Fixed in a sprinkler's inlet arch, this piece joins the hose fitting to the drive and carries two setting rings. From the arch's face (z = 0, hose toward +z), the arch is hollow and 29 mm deep; its front and rear walls, each 2.5 mm thick, offer holes 32.2 mm and 31.6 mm wide, and each wall has two slots of 3 x 8.2 mm centred 22.6 mm to the left and right of the axis. A G 3/4 nipple presses a 24.2 mm filter washer onto a seat at z = 5.5 and ends against the piece at z = 30; an 11.7 mm tube passes through, with an 11.5 x 2 O-ring, an 18 mm washer at z = -3.5 that brings 68 N, and a clutch with four tips sprung out to 10.85 mm radius, to click every 10°. The rings, 21.4 mm in bore, fill z = -13 to -6.8, and the rim of the one next to the arch, 48.1 mm wide inside at the flange, reaches on to z = -0.2. They click every 7.5° with tips sprung in to 9.65 mm, and need a stop above the axis for slots of 17.9 to 22.9 mm radius and 90° length that allows 60° of travel. Proof pressure 6 bar; 300,000 a year.

Everything here is stacked on one axis, so the body is moulded in ASA along it, and only the G 3/4 thread is cut afterwards. Round the thread about 2.5 mm of wall is left: 0.6 MPa × 13.2 / 2.5 = 3.2 MPa at the proof test.

Outside, a flange seats on the arch. Two hooks go through the slots and catch behind them. They are about 29 mm long, so 0.7 mm of bending strains them by less than 0.5%. At the flange, sharp corners on their roots would stand 23.99 mm from the axis, only 0.06 mm inside the ring's rim, which has 0.2 mm of play on the hub and so would rub there. Up to z = 0 these corners are therefore rounded to 23.7 mm from the axis, which keeps them 0.15 mm clear of the rim even when the ring has shifted by all its play. The hub for the rings has 48 vee teeth, 21 mm over the tips and 0.6 mm deep, which leaves the rings' tips 0.25 mm of preload. A post 30° wide leaves 60° in the 90° slots.

Inside, a 14.9 mm gland squeezes the O-ring by 19%. Beyond it a shoulder takes the washer's 68 N, and a socket with 36 teeth, 21.2 mm over their roots and 0.45 mm deep, holds the clutch with the same 0.25 mm of preload. Lead-ins help the rings' tips and the O-ring in.

CAD program (CadQuery, mm):

```python
"""Inlet body. Hidden in the inlet arch: toothed hub, flange with the rings' stop post, two snap hooks, toothed socket for the clutch, G 3/4 socket.
z runs toward the hose; the arch's face, z = 0 in the brief, lies at FACE_Z = 60.5 here."""

from math import asin, cos, degrees, hypot, radians, sin, tan
import cadquery as cq

WALL = 2.5
DRAFT = 1
INLET_X = 271.5
INLET = dict(back=29)
DRIVE_X = 211
GEARS = 4
GEAR_Z = 16.6
LEVEL = 3.2
HEAD_W = 8
HEAD_Z = GEAR_Z + GEARS * LEVEL + 0.3
WASHER_Z = HEAD_Z + HEAD_W
TUBE_D = 12
TUBE_DRAFT = 0.55
WASHER_T = 1
SEAL_W = 2.7
CLUTCH_Z = 58
CLUTCH_R = 10.6
CLUTCH_TEETH = 36
CLUTCH_CLICK = 0.45
RING_Z = 50.6
WEB_T = 3
POST_R = 20.5
POST_T = 4
POST_HALF = 15
HUB_R = 10.5
HUB_TEETH = 48
CLICK = 0.6
HUB_Z = 47.2
FILTER_Z = 66
BARREL_R = 16
SOCKET_Z = CLUTCH_Z - WASHER_T
FACE_Z = INLET_X - DRIVE_X
REAR_Z = FACE_Z + INLET["back"]
BARREL_END = REAR_Z + 1
FLANGE_R, HOOK_R, HOOK_W, HOOK_Z, BARB = 23.5, 24, 8, REAR_Z + 0.3, 0.7
HOOK_ROOT_R = 23.7
G34_D = 26.44
G34_DRILL = 24.5
G34_DEPTH = 20.5


def polar(r, angle):
    return r * cos(radians(angle)), r * sin(radians(angle))


def turned(points):
    """Revolves a section of (r, z) about Z."""
    return cq.Workplane("XZ").polyline(points).close().revolve(360, (0, 0, 0), (0, 1, 0))


def sector(plane, r0, r1, start, end, inset=0):
    """Part of a ring, with its sides moved in by inset; angles from +Y."""
    r0, r1 = r0 + inset, r1 - inset
    trim0, trim1 = [degrees(asin(inset / r)) for r in (r0, r1)]
    middle = 90 + (start + end) / 2
    return (
        plane.moveTo(*polar(r0, 90 + start + trim0))
        .lineTo(*polar(r1, 90 + start + trim1))
        .threePointArc(polar(r1, middle), polar(r1, 90 + end - trim1))
        .lineTo(*polar(r0, 90 + end - trim0))
        .threePointArc(polar(r0, middle), polar(r0, 90 + start + trim0))
        .close()
    )


def drafted(r, length):
    """What is left of a radius after that length of the least draft."""
    return r - length * tan(radians(TUBE_DRAFT))


def click_teeth(tip, root, count, start, end):
    """Vee teeth, with a root on +X, that narrow from start to end."""
    points = [polar(tip if k % 2 else root, k * 180 / count) for k in range(2 * count)]
    # all flanks lie at one distance from the axis, so their draft is a plain scale
    (x0, y0), (x1, y1) = points[:2]
    flank = (x0 * y1 - x1 * y0) / hypot(x1 - x0, y1 - y0)
    scale = drafted(flank, abs(end - start)) / flank
    return (
        cq.Workplane("XY", origin=(0, 0, start))
        .polyline(points)
        .close()
        .workplane(offset=end - start)
        .polyline([(x * scale, y * scale) for x, y in points])
        .close()
        .loft(ruled=True)
    )


def stop_post(angle, root, tip):
    """A post that a slot's end in each ring meets."""
    size = (POST_R - POST_T / 2, POST_R + POST_T / 2, angle - POST_HALF - 0.3, angle + POST_HALF + 0.3)
    base = sector(cq.Workplane("XY", origin=(0, 0, root)), *size)
    inset = abs(tip - root) * tan(radians(DRAFT))
    return sector(base.workplane(offset=tip - root), *size, inset).loft(ruled=True)


def tube_r(z):
    return drafted(TUBE_D / 2, z - WASHER_Z)


tapped = True

shoulder, r, runout = RING_Z + WEB_T + 0.3, G34_DRILL / 2, BARREL_END - G34_DEPTH
socket = [(r, runout), (G34_D / 2, runout), (G34_D / 2, BARREL_END)] if tapped else [(r + 0.12, BARREL_END)]

body = turned([(0, shoulder), (12.5, shoulder), (BARREL_R, shoulder + WALL), (BARREL_R + 0.1, FACE_Z - WALL), (FLANGE_R, FACE_Z - WALL), (FLANGE_R, FACE_Z), (BARREL_R, FACE_Z), (BARREL_R - 0.3, BARREL_END), (0, BARREL_END)])
body = body.union(click_teeth(HUB_R, HUB_R - CLICK, HUB_TEETH, shoulder, HUB_Z))
body = body.cut(turned([(HUB_R - 1.1, HUB_Z), (HUB_R + 0.1, HUB_Z), (HUB_R + 0.1, HUB_Z + 1)]))  # lead-in for the rings' pawls
body = body.union(stop_post(0, FACE_Z - WALL, RING_Z - WEB_T))

hook = (
    cq.Workplane("XZ")
    .polyline([(HOOK_R - 2.6, FACE_Z - WALL), (HOOK_R - 0.35, FACE_Z - WALL), (HOOK_R, HOOK_Z), (HOOK_R + BARB, HOOK_Z), (HOOK_R + BARB, HOOK_Z + 0.5), (HOOK_R - 0.6, HOOK_Z + 3), (HOOK_R - 1.8, HOOK_Z + 3)])
    .close()
    .extrude(HOOK_W, both=True)
    .intersect(cq.Workplane("XY", origin=(0, 0, FACE_Z - WALL)).rect(60, HOOK_W).extrude(40, taper=0.6))
)
hook = hook.cut(turned([(HOOK_ROOT_R, FACE_Z - WALL - 1), (HOOK_R + 1, FACE_Z - WALL - 1), (HOOK_R + 1, FACE_Z), (HOOK_ROOT_R, FACE_Z)]))  # rounds the root's corners, clear of the ring's rim
body = body.union(hook).union(hook.rotate((0, 0, 0), (0, 0, 1), 180))

seal = SOCKET_Z - SEAL_W
body = body.cut(turned([(0, HUB_Z), (tube_r(HUB_Z) + 0.1, HUB_Z), (tube_r(seal) + 0.1, seal), (7.45, seal), (7.45, SOCKET_Z - 0.9), (7.8, SOCKET_Z), (7.8, FILTER_Z), (r - 0.11, FILTER_Z), *socket, (0, BARREL_END)]))
body = body.cut(click_teeth(CLUTCH_R - CLUTCH_CLICK, CLUTCH_R, CLUTCH_TEETH, FILTER_Z, SOCKET_Z))

result = body
```
